- Joins the edge of a thin ABS cover to a metal ear of the frame, at the side of a robot's tower. Sixteen per robot, 3,200 a year. Twelve are screwed to an ear; the other four have none and only bear on the trim strip.
- Distances run from the tower's side line. The cover's edge is at 20 mm. Behind it the cover has a flat milled seat, 23.9 mm high between its rounded edges, which reaches to 36 mm.
- The ear's face lies 4 mm further into the tower than the seat. It has an M4 thread at 12 mm.
- A trim strip lies flat over the gap, level with the seat, so nothing may stand proud there. Its M3 screw passes at 0 mm, and a second lug faces this one from the other side.
- Load: 60 N pulling the cover outward at a single lug, about the push that tips the robot when it acts at the shoulder.
- Indoors, at room temperature.

With 3,200 a year, a small two-plate mould pays, and ABS bonds well to an ABS cover. The lug is a plain block 4 mm thick, which fills the distance between ear and seat. One degree of draft on its sides frees it from the mould.

It runs from 3 to 36 mm. The outer 16 mm lie in the seat and give about 380 mm² of bond (16 × 24, less draft and corners). The near end stops 3 mm from the side line, so the strip's M3 screw passes between two facing lugs.

The M4 screw is countersunk, so its head ends flush under the strip. That cone also makes the weakest section. If I count only the 15 mm of width beside the head, the modulus is 15 × 4² / 6 = 40 mm³. The pull acts 16 mm from the screw, so 60 × 16 / 40 = 24 MPa, against about 40 MPa for ABS.

The model, in FreeCAD:

```python
"""Cover lug."""

import math

import FreeCAD as App
import Part
from FreeCAD import Vector

CLEAR = {3: 3.4, 4: 4.5, 5: 5.5, 6: 6.6}
SUNK_HEAD = {3: 6.7, 4: 9, 5: 11.2}
LUG_L, LUG_H, LUG_T, LUG_TIP, LUG_SCREW_Y = 33, 24, 4, 3, 12


def lug_outline(inset, z):
    """Rounded outline of the lug, drawn in by inset at height z."""
    x0, x1 = LUG_TIP + 2, LUG_TIP + LUG_L - 2
    y = LUG_H / 2 - 2
    r = 2 - inset
    d = r * math.sqrt(0.5)
    return Part.Wire([
        Part.LineSegment(Vector(x0, -y - r, z), Vector(x1, -y - r, z)).toShape(),
        Part.Arc(Vector(x1, -y - r, z), Vector(x1 + d, -y - d, z), Vector(x1 + r, -y, z)).toShape(),
        Part.LineSegment(Vector(x1 + r, -y, z), Vector(x1 + r, y, z)).toShape(),
        Part.Arc(Vector(x1 + r, y, z), Vector(x1 + d, y + d, z), Vector(x1, y + r, z)).toShape(),
        Part.LineSegment(Vector(x1, y + r, z), Vector(x0, y + r, z)).toShape(),
        Part.Arc(Vector(x0, y + r, z), Vector(x0 - d, y + d, z), Vector(x0 - r, y, z)).toShape(),
        Part.LineSegment(Vector(x0 - r, y, z), Vector(x0 - r, -y, z)).toShape(),
        Part.Arc(Vector(x0 - r, -y, z), Vector(x0 - d, -y - d, z), Vector(x0, -y - r, z)).toShape(),
    ])


taper = LUG_T * math.tan(math.radians(1))
lug = Part.makeLoft([lug_outline(0, 0), lug_outline(taper, LUG_T)], True, True)

hole_r, head_r = CLEAR[4] / 2, SUNK_HEAD[4] / 2
sink = head_r - hole_r  # 90 degree countersink
hole = Part.makeCylinder(hole_r, LUG_T + 2, Vector(LUG_SCREW_Y, 0, -1))
head = Part.makeCone(hole_r, head_r, sink, Vector(LUG_SCREW_Y, 0, LUG_T - sink))
lug = lug.cut(hole).cut(head)

result = lug
Part.show(result)
```
